Each end of a ball-guided carriage needs a part that leads the balls from the loaded rows into the return bores and back. Datum: carriage end face, centre plane, height from the mounting plane.
- Balls 3.5 mm, greased. The carriage runs at up to 500 mm/s, and the balls pass through this part at half that, 250 mm/s.
- Loaded rows ±14.2, height 10. Return bores 3.8 mm, at ±8.9, height 8.1.
- A loose half-round guide, radius 0.9, 4.6 long, forms the inside of each turn.
- Raceway faces ±14.6, with ball grooves; floor 3.2.
- A nut 24 mm across passes over it, axis height 20.5. So do the buffers at the ends of the travel, 21 mm across, on the same axis.
- At one end of the carriage a stop plate lies over it: its belly, 24 mm across on the nut's axis, and two ears from height 13.4 up.
- Carriage end: M2 threads at ±4.2, height 6.1; 2 mm holes, 2.5 deep, at ±12.3, height 5.5.
- It holds two rubber wipers, 1 mm thick, against the grooves, under a 0.5 mm plate.
- Everything, screw heads included, stays within 9.8 mm of the end face.

Two per stage: 3,000 a year.

Balls slide along this part rather than roll under load, so it is acetal, which is slippery and mouldable. One moulding serves both circuits. It is parted at the face against the carriage, where the core forms the ball ways.

Each way is a half-turn of 2.8 mm radius and 3.8 mm bore, tilted by 20° to join the row to the lower return bore. A scoop reaches into the raceway's groove and lifts the balls out.

The outline is 28.2 mm wide, from 3.7 to 13.2 mm high. A saddle of 12.2 mm radius clears the nut. The body is 5.6 mm thick at the sides, with a central land 1 mm higher. The wipers lie beside that land, and the two screws clamp on it, so they do not crush the rubber.

A peg on each side, 1.9 mm, enters the carriage by 2 mm and places the turn against the bores. It also runs outward to hold the wiper and plate. With the plate and M2 heads the stack is 9.1 mm.

The part in CadQuery (millimetres):

```python
"""Turnaround. Turns the balls of both circuits from the loaded rows into the return bores; the carriage's end face is at x = 0."""

from math import cos, radians, sin
import cadquery as cq

AXIS_Z = 20.5  # the nut's axis
DRAFT = 1
CLEARANCE = {1.6: 1.8, 2: 2.2, 2.5: 2.9, 3: 3.4, 4: 4.5}
ROW_Y = 14.2
ROW_Z = 10
TURN_R, TURN_DIP, RETURN_D = 2.8, 20, 3.8  # the turns dip, so that the return bores pass under the nut
TURN_Y, TURN_Z = ROW_Y - TURN_R * cos(radians(TURN_DIP)), ROW_Z - TURN_R * sin(radians(TURN_DIP))
TURN_T, TURN_TOP, TURN_SCREW_AT, PEG_AT = 5.6, 13.2, (4.2, 6.1), (12.3, 5.5)
PEG_D, PEG_L, PEG_PLAY, SCOOP_D, SCOOP_X = 2, 2, 0.1, 3, 2.5  # the scoop's lip meets a ball at 45 degrees
RETURN_GUIDE_R, RETURN_GUIDE_L = TURN_R - RETURN_D / 2, 4.6
WIPER_T, WIPER_Y, WIPER_PLAY, WIPER_PLATE_T = 1, 7.5, 0.15, 0.5
TURN_STACK = TURN_T + WIPER_T + WIPER_PLATE_T
BLOCK_W = 28.2
BLOCK_Z = 3.7
NUT_D = 24
NUT_ENTRY_D = NUT_D + 0.4
SIDES = (-1, 1)


def across(x):
    """The plane square to the travel at x; its sketches are in y and z."""
    return cq.Workplane("YZ", origin=(x, 0, 0))


def pair(y, z):
    return [(s * y, z) for s in SIDES]


def ball_turn():
    """The balls' way through a turnaround, open toward the carriage, with room for the half-round inner wall of the turn."""
    r, h = RETURN_D / 2, RETURN_GUIDE_L / 2
    return (
        across(0)
        .moveTo(0, -h)
        .lineTo(RETURN_GUIDE_R, -h)
        .lineTo(RETURN_GUIDE_R, -r)
        .lineTo(TURN_R, -r)
        .threePointArc((TURN_R + r, 0), (TURN_R, r))
        .lineTo(RETURN_GUIDE_R, r)
        .lineTo(RETURN_GUIDE_R, h)
        .lineTo(0, h)
        .close()
        .revolve(180, (0, 0), (0, -1))
    )


def peg():
    """A peg, tapered over its last millimetre."""
    r, tip = (PEG_D - PEG_PLAY) / 2, (PEG_D - 0.6) / 2
    return (
        cq.Workplane("XY", origin=(0, *PEG_AT))
        .polyline([(-PEG_L, 0), (-PEG_L, tip), (1 - PEG_L, r), (TURN_STACK, r), (TURN_STACK, 0)])
        .close()
        .revolve(360, (0, 0), (1, 0))
    )


# Seen along the travel, the nut and the buffers pass over the middle
block = (
    across(0)
    .center(0, (BLOCK_Z + TURN_TOP) / 2)
    .rect(BLOCK_W, TURN_TOP - BLOCK_Z)
    .extrude(TURN_T + WIPER_T, taper=DRAFT)
)
nut_entry = across(0).center(0, AXIS_Z).circle(NUT_ENTRY_D / 2).extrude(TURN_T + WIPER_T, taper=-DRAFT)

# the wipers' recesses; the screws clamp the land between them
recess_y = WIPER_Y - WIPER_PLAY
recesses = (
    across(TURN_T)
    .pushPoints(pair((recess_y + BLOCK_W) / 2, AXIS_Z / 2))
    .rect(BLOCK_W - recess_y, AXIS_Z)
    .extrude(TURN_STACK - TURN_T)
)

# the scoops lift the balls out of the raceways
scoops = across(SCOOP_X).pushPoints(pair(ROW_Y, ROW_Z)).circle(SCOOP_D / 2).extrude(TURN_T - SCOOP_X)

way = ball_turn().rotate((0, 0, 0), (1, 0, 0), TURN_DIP).translate((0, TURN_Y, TURN_Z))
screw_holes = across(0).pushPoints(pair(*TURN_SCREW_AT)).circle(CLEARANCE[2] / 2).extrude(TURN_STACK)

turnaround = (
    block.cut(nut_entry)
    .cut(recesses)
    .union(scoops)
    .cut(way)
    .cut(way.mirror("XZ"))
    .union(peg())
    .union(peg().mirror("XZ"))
    .cut(screw_holes)
)

result = turnaround
```
